This cover closes the base of a bedside knee exerciser over mains parts and a screw drive, so it must resist fire and disinfectant. Heights are from the floor, x from the control end, y from the centre line. It rests on two frame tubes at y ±98, tops at 31, held by 4.2 mm screws from above at x 8, 314 and 620. Two posts, 5 thick and 18 long, rise through it at y ±55 and travel from x 239 to 778; their carriage reaches 56 high. An octagonal panel, 156 × 182 from x 19, rests at height 129, its middle sunk through the cover. The end wall must clear the frame tubes (20 in diameter, running out to x −4), an inlet (y 48, 50 wide, top at 53) and a gland (y −22, 17 wide, top at 35), and hold a 12 mm fuse holder (y −73, height 81). A cable grommet for a 9 mm hole sits at x 781, near side, height 43. Hip lugs, 50 wide and 26 high, pass out at x 946. Yearly need: 400.

A cover almost a metre long, at 400 a year, suits vacuum forming over one tool. The sheet is flame-retardant ABS, 2.5 mm thick after forming. Everything must lift off the tool upward, so the skirt leans 3°, the housing sides 5.5° and the rib sides 10°. Openings are routed afterwards.

The housing is 129 mm high for the panel. Beyond it the deck falls 4.2°, from 112 to 69 mm, and still clears the carriage by about 10 mm.

Each post runs in a 7 mm slot, 1 mm clear on each side. The slots lie on ribs 13 mm high, so a spill on the deck runs past them. A third, closed rib stiffens the middle.

At the screws the sheet drops to ledges at 33.5 mm. Their undersides sit on the tubes at 31, so the screws clamp plastic against steel and don't bend it. A slit below the grommet's hole lets the cable be laid in from the rim.

The part in CadQuery (millimetres):

```python
"""Shell."""

import math
import cadquery as cq

SIDES = (-1, 1)  # near, far
UP = (0, 0, 1)
WALL = 2.5  # after forming
EDGE_R = 4  # of ribs and recesses
RIM_Z, WAIST_Z, LEDGE_Z, TOP_Z = 11, 27, 33.5, 129  # lower edge, top of the skirt, screw ledges, top of the housing
SKIRT_Y, SKIRT_DRAFT, NOSE_BEND_X, NOSE_X, NOSE_Y = 114, 3, 846, 946, 14  # plan of the skirt at its top
DECK_X, DECK_Z, DECK_FALL = 200, 112.5, 4.2  # the deck falls toward the hip from this point
DECK_END_X, CREST, NOSE_SLOPE = 790, (808, 76), [(856, 64), (960, 29)]  # side view of the nose
SHOULDER, SHOULDER_UP = [(40, 65), (828, 60), (925, 6)], 12  # plan of the sloping sides, so far above the deck
HOUSING_END, HOUSING_X, HOUSING_Y, HOUSING_DRAFT = 7, 196, 101, 5.5  # top face, and the lean of its sides
STEP_X, STEP_Y = 47, 118  # the step that covers the frame's ends
POST_Y, RIB_H, RIB_W, RIB_DRAFT, RIB_END, MID_RIB_END = 55, 13, 15, 10, 784, 809
SLOT_W, SLOT_X = 7, (236, 780)
SCOOP_X, SCOOP_R, SCOOP_Y = (314, 620), 10.5, 102
SHELL_SCREW_X, SCREW_HOLE = (8, *SCOOP_X), 5
GROMMET_X, GROMMET_Z, GROMMET_HOLE, SLIT_W, SLIT_TOP = 781, 43, 9, 5, 40.6
FUSE_Y, FUSE_Z, FUSE_HOLE = -73, 81, 12.5
NOSE_NOTCH = (53, 28)  # width, top
PANEL_X = (19, 175)
PANEL_Y = 91
PANEL_CORNER = (21, 25)
PANEL_T = 1.9
PANEL_RIM = 10
FRAME_D = 20
FRAME_Y = 98
INLET = (48, 35)
GLAND = (-22, 26)
WINDOWS = [(INLET[0], 56, 55), (GLAND[0], 22, 40)]  # in the shell's end wall: y, width, top


def lean(degrees):
    return math.tan(math.radians(degrees))


def polar(radius, degrees):
    """A vector in the side view."""
    return cq.Vector(radius * math.cos(math.radians(degrees)), 0, radius * math.sin(math.radians(degrees)))


def at(point, axis=UP, x=None):
    """A workplane whose z points along axis."""
    return cq.Workplane(cq.Plane(cq.Vector(point), cq.Vector(x) if x else None, cq.Vector(axis)))


def beyond(point, normal, inset=0):
    """All that lies outside a plane, the plane moved inward."""
    return at(point, normal).workplane(offset=-inset).rect(4000, 4000).extrude(2000)


def pairs(x, y):
    return [(x, side * y) for side in SIDES]


def deck_z(x):
    return DECK_Z - (x - DECK_X) * lean(DECK_FALL)


def rounded(points, radii):
    """A flat face from its corners, each with its radius."""
    face = cq.Face.makeFromWires(cq.Wire.makePolygon([cq.Vector(p) for p in points], close=True))
    for point, radius in zip(points, radii):
        if radius:
            corner = min(face.Vertices(), key=lambda v: (v.Center() - cq.Vector(point)).Length)
            face = face.fillet2D(radius, [corner])
    return face


def plan(corners, radii, z):
    """A closed outline, symmetric about the centre line, from its corners on the far side."""
    half = [(x, y, z(x)) for x, y in corners]
    points = half + [(x, -y, h) for x, y, h in reversed(half)]
    return rounded(points, [*radii, *reversed(radii)])


def skirt_plan(out, z, x0):
    """The skirt's outline at height z, moved outward."""
    mitre = out * lean(22.5)
    return plan([(x0, SKIRT_Y + out), (NOSE_BEND_X + mitre, SKIRT_Y + out), (NOSE_X + out, NOSE_Y + mitre)], (0, 50 + out, 14 + out), lambda x: z)


def faceted(planes, radius, inset):
    """A convex body behind planes (point, outward normal) and their mirror images, its edges rounded."""
    planes = planes + [((p[0], -p[1], p[2]), (n[0], -n[1], n[2])) for p, n in planes if p[1]]
    body = cq.Workplane().box(400, 400, 200, centered=(True, True, False)).translate((100, 0, -10))
    for point, normal in planes:
        body = body.cut(beyond(point, normal, inset))
    return body.edges().filter(lambda e: e.BoundingBox().zmax > 0).fillet(radius - inset)


def deck_form():
    """The long body: skirt, sides that flatten toward the hip, deck and nose."""
    x0 = SHOULDER[0][0]
    levels = [skirt_plan((WAIST_Z + 10) * lean(SKIRT_DRAFT), -10, x0), skirt_plan(0, WAIST_Z, x0), plan(SHOULDER, (0, 50, 8), lambda x: deck_z(x) + SHOULDER_UP)]
    body = cq.Solid.makeLoft([level.outerWire() for level in levels], True).clean()
    side = [(0, -20), (NOSE_SLOPE[1][0], -20), *NOSE_SLOPE[::-1], CREST, (DECK_END_X, deck_z(DECK_END_X)), (0, deck_z(0))]
    profile = rounded([(x, -150, z) for x, z in side], (0, 0, 0, 300, 14, 10, 0))
    deck = cq.Workplane(obj=body).intersect(cq.Workplane(obj=cq.Solid.extrudeLinear(profile, cq.Vector(0, 300, 0))))

    def waist(e):
        middle = e.positionAt(0.5)
        return e.BoundingBox().zlen < 0.01 and abs(middle.z - WAIST_Z) < 0.01 and middle.x > x0 + 1

    def brow(e):
        middle = e.positionAt(0.5)
        return e.BoundingBox().zmin > WAIST_Z + 6 and middle.x > x0 + 1 and (abs(middle.y) > 1 or middle.x > 900)

    deck = deck.edges().filter(waist).fillet(10)
    deck = deck.edges().filter(brow).fillet(5)
    return deck.solids().val()


def shrunk(solid, inset):
    """The solid with all its faces moved inward."""
    hollow = solid.shell([], -inset)
    return cq.Solid.makeSolid(min(hollow.Shells(), key=lambda s: s.BoundingBox().DiagonalLength))


def housing_form(inset):
    return faceted([((0, 0, TOP_Z), UP), ((HOUSING_END, 0, TOP_Z), (-1, 0, lean(SKIRT_DRAFT))), ((0, HOUSING_Y, TOP_Z), (0, 1, lean(HOUSING_DRAFT))),
                    ((HOUSING_X, 0, TOP_Z), (1, 0, lean(38))), ((HOUSING_X, HOUSING_Y, TOP_Z), (1, lean(20), lean(10))),  # front slope and its corner facets
                    ((HOUSING_END + 23, HOUSING_Y, TOP_Z), (-lean(36), 1, lean(SKIRT_DRAFT)))], 5, inset)


def step_form(inset):
    draft = lean(SKIRT_DRAFT)
    return faceted([((0, 0, LEDGE_Z), UP), ((0, 0, LEDGE_Z), (-1, 0, draft)), ((STEP_X, 0, LEDGE_Z), (1, 0, draft)), ((0, STEP_Y, LEDGE_Z), (0, 1, draft))], EDGE_R + 0.5, inset)


def rib_form(y, end, inset):
    sunk = 8
    top = RIB_H - inset
    foot = RIB_W / 2 + (RIB_H + sunk) * lean(RIB_DRAFT) - inset / math.cos(math.radians(RIB_DRAFT))
    head = foot - (top + sunk) * lean(RIB_DRAFT)
    rib = (
        at((DECK_X, 0, DECK_Z), polar(1, -DECK_FALL), (0, 1, 0))
        .workplane(offset=-25)
        .polyline([(y - foot, -sunk), (y + foot, -sunk), (y + head, top), (y - head, top)])
        .close()
        .extrude(end)
        .cut(beyond((end, 0, deck_z(end) + RIB_H), polar(1, 20), inset))
    )
    return rib.edges().filter(lambda e: e.Center().x > DECK_X and e.Center().z > deck_z(e.Center().x) - 5).fillet(EDGE_R - inset)


def scoop_form(x, side, inset):
    """The recess for a screw in the sloping side."""
    width = 2 * (SCOOP_R + inset)
    return (
        cq.Workplane("XY", origin=(x, side * (SCOOP_Y + 20), LEDGE_Z - inset))
        .slot2D(40 + width, width, 90)
        .extrude(70, taper=-SKIRT_DRAFT)
        .edges("<Z")
        .fillet(1.5 + inset)
    )


def shell_form(deck, inset):
    """The solid under the shell's outer face, or with inset = WALL under its inner face."""
    form = cq.Workplane(obj=deck.clean())
    for x in SCOOP_X:
        for side in SIDES:
            form = form.cut(scoop_form(x, side, inset))
    rims = [e for face in form.faces().vals() for wire in face.innerWires() for e in wire.Edges()]
    form = form.newObject(rims).fillet(EDGE_R - inset)  # the sheet rolls over each recess's rim
    for body in [housing_form(inset), step_form(inset), rib_form(0, MID_RIB_END, inset), *[rib_form(side * POST_Y, RIB_END, inset) for side in SIDES]]:
        form = form.union(body)
    return form


def side_wall(deck, x, z):
    """The workplane on the near sloping side at x and z, its axis pointing out."""
    inside = cq.Edge.makeLine(cq.Vector(x, -200, z), cq.Vector(x, 0, z)).intersect(deck)
    hit = min(inside.Vertices(), key=lambda v: v.Center().y)
    face = min(deck.Faces(), key=lambda f: f.distance(hit))
    return at(hit.Center(), face.normalAt(hit.Center()))


def end_wall(y, z):
    return at((HOUSING_END - (TOP_Z - z) * lean(SKIRT_DRAFT), y, z), (-1, 0, lean(SKIRT_DRAFT)))


def panel_outline(inset, radius, z=0):
    """The panel's octagon, moved inward."""
    (x0, x1), (dx, dy) = PANEL_X, PANEL_CORNER
    along_x, along_y = inset * math.tan(math.atan2(dy, dx) / 2), inset * math.tan(math.atan2(dx, dy) / 2)
    return plan([(x0 + inset, PANEL_Y - dy - along_y), (x0 + dx + along_x, PANEL_Y - inset), (x1 - dx - along_x, PANEL_Y - inset), (x1 - inset, PANEL_Y - dy - along_y)], [radius] * 4, lambda x: z)


def panel_opening():
    return panel_outline(PANEL_RIM - PANEL_T - 2, 6, TOP_Z - 5)


def shell_notches():
    """Notches in the shell's rim: x, y, length along x, width, top."""
    return [*[(1, side * FRAME_Y, 8, FRAME_D + 2, LEDGE_Z - WALL) for side in SIDES], *[(2, y, 12, width, top) for y, width, top in WINDOWS], (NOSE_X - 8, 0, 24, *NOSE_NOTCH)]


deck = deck_form()
outer, inner = shell_form(deck, 0), shell_form(shrunk(deck, WALL), WALL)
shell = (
    outer
    .cut(beyond((0, 0, RIM_Z), (0, 0, -1)))
    .cut(inner)
    .cut(cq.Workplane(obj=cq.Solid.extrudeLinear(panel_opening(), cq.Vector(0, 0, 10))))
)
shell = shell.cut(
    cq.Workplane("XY", origin=(0, 0, CREST[1]))
    .pushPoints(pairs(sum(SLOT_X) / 2, POST_Y))
    .slot2D(SLOT_X[1] - SLOT_X[0], SLOT_W)
    .extrude(60)
)
for x, y, length, width, top in shell_notches():
    shell = shell.cut(cq.Workplane(origin=(x, y, 0)).box(length, width, top, centered=(True, True, False)))
shell = shell.cut(
    cq.Workplane("XY", origin=(0, 0, LEDGE_Z))
    .pushPoints([point for x in SHELL_SCREW_X for point in pairs(x, FRAME_Y)])
    .circle(SCREW_HOLE / 2)
    .extrude(4, both=True)
)
shell = shell.cut(end_wall(FUSE_Y, FUSE_Z).circle(FUSE_HOLE / 2).extrude(5, both=True))
shell = shell.cut(side_wall(deck, GROMMET_X, GROMMET_Z).circle(GROMMET_HOLE / 2).extrude(5, both=True))
# the cable is laid in through this slit
shell = shell.cut(cq.Workplane(origin=(GROMMET_X, -SKIRT_Y + 6, 0)).box(SLIT_W, 30, SLIT_TOP, centered=(True, True, False)))

result = shell
```
